Every slot of a 380 V motor core needs insulation between the copper wires and the iron; at 18 slots a motor that makes 54,000 pieces a year. The core is 100 mm long. Measured from its axis, a slot runs from a radius of 21 mm, where it is 5.0 mm wide, to a flat floor at 29.2 mm, where it is 7.9 mm wide with 1 mm corner radii. The wires go in from the axis side. Afterwards a separate insulating wedge closes that side, its legs lying inside this piece for the first 2.5 mm. The path along the surface from wire to iron must be 2.5 mm or more. The winding is varnished, runs hot under a 150 °C trip and is tested at 1.8 kV.

The piece has to be thin, because whatever it takes is lost to copper, and it must stand heat and varnish. Aramid paper 0.25 mm thick does both. It is cut as a flat strip and creased into a U, which suits 54,000 a year.

The U follows the slot's floor and both sides and is open toward the axis for winding. Its sides end at a radius of 21 mm, where the slot begins, so the wedge's legs can lap 2.5 mm inside them and no straight gap leads from wire to iron. It is 106 mm long and stands 3 mm out of the core at each end, which gives more than the 2.5 mm path where the wires turn over the core's edge.

CAD program (CadQuery, mm):

```python
"""Slot liner."""

import math
import cadquery as cq

STACK = 100
SLOTS = 18
TOOTH = 2.4
SLOT_IN = 21
SLOT_OUT = 29.2
SLOT_R = 1
PAPER = 0.25
CUFF = 3


def slot_half(at, inset=0):
    """Half the width of a stator slot between parallel teeth."""
    half = math.pi / SLOTS
    return at * math.tan(half) - (TOOTH / 2 + inset) / math.cos(half)


def slot(start, inset=0):
    end = SLOT_OUT - inset
    return (
        cq.Workplane("XY", origin=(0, 0, -CUFF))
        .polyline([
            (start, -slot_half(start, inset)),
            (end, -slot_half(end, inset)),
            (end, slot_half(end, inset)),
            (start, slot_half(start, inset)),
        ])
        .close()
        .extrude(STACK + 2 * CUFF)
        .edges("|Z and >X")
        .fillet(SLOT_R - inset)
    )


outside = slot(SLOT_IN)
inside = slot(SLOT_IN - 1, PAPER)

result = outside.cut(inside)
```
